This is the frame round the touch screen of a ward robot, with no visible screws. 1,000 a year. Datum: centre of the head, front face of the glass.

- **Glass:** 281.2 × 187.2 mm with rounded corners, 1.1 mm thick, on 0.2 mm tape. Behind it the display module, 229 × 149 × 5 mm, is centred 5.5 mm low.
- **Camera:** 77 mm up, looking through a 10 mm opening. Its board sits 10 mm back, on screws 12.5 mm either side.
- **Head plate:** front face 12 mm back, screws 121 mm either side, 40 mm up and down.
- **Rear shell:** edge 9.4 mm back, 282.4 × 188.4 mm outside, 2.5 mm thick, widening forward at 8°. Its first 3 mm are rebated inside, to 279.7 × 185.7 mm at the edge, narrowing backward at 4°. It needs support round its edge, except for 47.5 mm either side of the middle below −66 mm, where the neck enters.
- **Neck:** 45 mm radius about an axis 72 mm back; keep fingers safe under the chin. The head tilts on it about a level axis 38 mm down and 72 mm back. It nods 5° down, with a stop at 7°, and its drive slips at 2.4 N m.

The display weighs 0.42 kg. Fingers press the glass with 5 N.

The glass should seem to fill the head, so the frame shows only a thin edge: 1.7 mm round the glass. PC-ABS, tougher than plain ABS, suits an edge that thin on a part that gets knocked.

The glass lies on a ledge 1.3 mm deep, which is glass plus tape, so its face is flush. Behind the ledge 2.5 mm of wall carries it, with a window 0.6 mm larger than the module.

The outside is 285 × 191 mm in front and narrows by 8° over 9 mm to meet the shell. A lip 3 mm long goes on behind the seam and carries the shell's edge. It stops where the neck enters.

Four posts reach back to the head plate and two shorter ones to the camera board. All take tapping screws from behind, so none show.

The chin is hollowed to a radius of 67.5 mm about the neck's axis. With the head upright this leaves 22.5 mm to the neck. On the lower stop, 7° down, the chin comes 7.5 mm nearer and leaves 15 mm. That is less than the 25 mm that ISO 13854 asks for a finger, so a thick one can be pinched. What keeps it from being crushed is the drive, which slips at 2.4 N m. The head's own weight adds about 0.6 N m, as some 1.4 kg hang about 43 mm ahead of the tilt axis. With the chin 57 mm below that axis, the finger bears 3 / 0.057 = 53 N. ISO/TS 15066 allows 140 N on a worker's finger, which leaves some room for frail hands.

CAD program (CadQuery, mm):

```python
"""Face frame. It faces -y, with z up; the centre of the head on the glass's front face is at (0, -42, 738)."""

import math
import cadquery as cq

PAN_Y = 30
WALL = 2.5
SEAM = 0.4
CORE_DRAFT = 0.6
LAP = 3
LIP_IN = 1.35
FACE_Y, HEAD_Z, HEAD_W, HEAD_H, HEAD_N = -42, 738, 285, 191, (6, 4.7)  # HEAD_N: fullness at the sides, at top and bottom
HEAD_DRAFT = 8
FRAME_DEPTH = 9
RIM_W = 1.7
NAPE_Z, NAPE_SIZE = 672, (47.5, 72)  # the opening in which the neck swings
CHIN_R = 67.5  # the chin is hollowed about the pan axis, and leaves a finger 15 mm even on the lower stop
GLASS_T = 1.1
TAPE_T = 0.2
PANEL, PANEL_Z = (229, 149, 5), 732.5  # the display module
CAMERA_Z, CAMERA_D, CAMERA_Y, CAMERA_SCREWS = 815, 10, -32, 25
RING_POINTS = 64
PILOT = {2.2: 1.7, 2.9: 2.3, 3.5: 2.8}  # pilot holes for tapping screws
HEAD_PLATE_Y = -30
FRAME_SCREWS = [(x, HEAD_Z + z) for x in (-121, 121) for z in (-40, 40)]
FAR = 400  # beyond any face of a piece
SIDES = (-1, 1)


def tan(degrees):
    return math.tan(math.radians(degrees))


def facing(y):
    """The plane at this y whose sketches read in x and z; it looks forward."""
    return cq.Workplane("XZ", origin=(0, y, 0))


def peg(at, length, d, draft):
    """A round of diameter d at its start that widens by its draft along its way forward."""
    return cq.Solid.makeCone(d / 2, d / 2 + length * tan(draft), length, cq.Vector(*at), cq.Vector(0, -1, 0))


def closed_curve(points):
    edge = cq.Edge.makeSpline(points, periodic=True, parameters=list(range(len(points) + 1)))
    return cq.Wire.assembleEdges([edge])


def head_ring(depth, inset):
    points = []
    for k in range(RING_POINTS):
        u, v = -math.sin(2 * math.pi * k / RING_POINTS), -math.cos(2 * math.pi * k / RING_POINTS)
        n = HEAD_N[0] * u * u + HEAD_N[1] * v * v
        size = (abs(u) ** n + abs(v) ** n) ** (1 / n)
        points.append(cq.Vector((HEAD_W / 2 - inset) * u / size, FACE_Y + depth, HEAD_Z + (HEAD_H / 2 - inset) * v / size))
    return points


def face_slab(start, end, inset, draft=0.0):
    """The face's outline, set in, between two depths."""
    rings = [closed_curve(head_ring(depth, inset + (depth - start) * tan(draft))) for depth in (start, end)]
    return cq.Workplane(obj=cq.Solid.makeLoft(rings, True))


LEDGE = GLASS_T + TAPE_T  # depth of the glass's seat
FRAME_INSET = FRAME_DEPTH * tan(HEAD_DRAFT)  # of the face frame's rear edge


def chin_hollow():
    return cq.Workplane("XY", origin=(0, PAN_Y, HEAD_Z - HEAD_H / 2 - 1)).circle(CHIN_R).extrude(10)


back = FACE_Y + LEDGE + WALL

# the lip that carries the shell
nape = cq.Workplane("XY").box(2 * NAPE_SIZE[0], 2 * FAR, NAPE_Z, centered=(True, True, False))
lip = face_slab(FRAME_DEPTH, FRAME_DEPTH + LAP, FRAME_INSET + LIP_IN + SEAM / 2, HEAD_DRAFT / 2).cut(nape)

frame = (
    face_slab(0, FRAME_DEPTH, 0, HEAD_DRAFT)
    .union(lip)
    .cut(face_slab(-1, LEDGE, RIM_W))
    .cut(face_slab(FRAME_DEPTH + LAP + 1, LEDGE + WALL, FRAME_INSET + WALL + SEAM, -1))
    .cut(chin_hollow())
)

for x, z in FRAME_SCREWS:
    frame = frame.union(cq.Workplane(obj=peg((x, HEAD_PLATE_Y, z), HEAD_PLATE_Y - back, 6, 1)))
for side in SIDES:
    frame = frame.union(cq.Workplane(obj=peg((side * CAMERA_SCREWS / 2, CAMERA_Y, CAMERA_Z), CAMERA_Y - back, 4.6, 1)))

panel_opening = (
    facing(FACE_Y)
    .center(0, PANEL_Z)
    .rect(PANEL[0] + 0.6, PANEL[1] + 0.6)
    .extrude(FACE_Y - HEAD_PLATE_Y)
    .edges("|Y")
    .fillet(1)
)
camera_holes = (
    facing(FACE_Y)
    .pushPoints([(0, CAMERA_Z)])
    .circle(CAMERA_D / 2)
    .pushPoints([(side * CAMERA_SCREWS / 2, CAMERA_Z) for side in SIDES])
    .circle(PILOT[2.2] / 2)
    .extrude(FACE_Y - HEAD_PLATE_Y)
)
frame = frame.cut(panel_opening).cut(camera_holes)

for x, z in FRAME_SCREWS:
    frame = frame.cut(cq.Workplane(obj=peg((x, HEAD_PLATE_Y, z), 9, PILOT[2.9], -CORE_DRAFT)))

result = frame
```
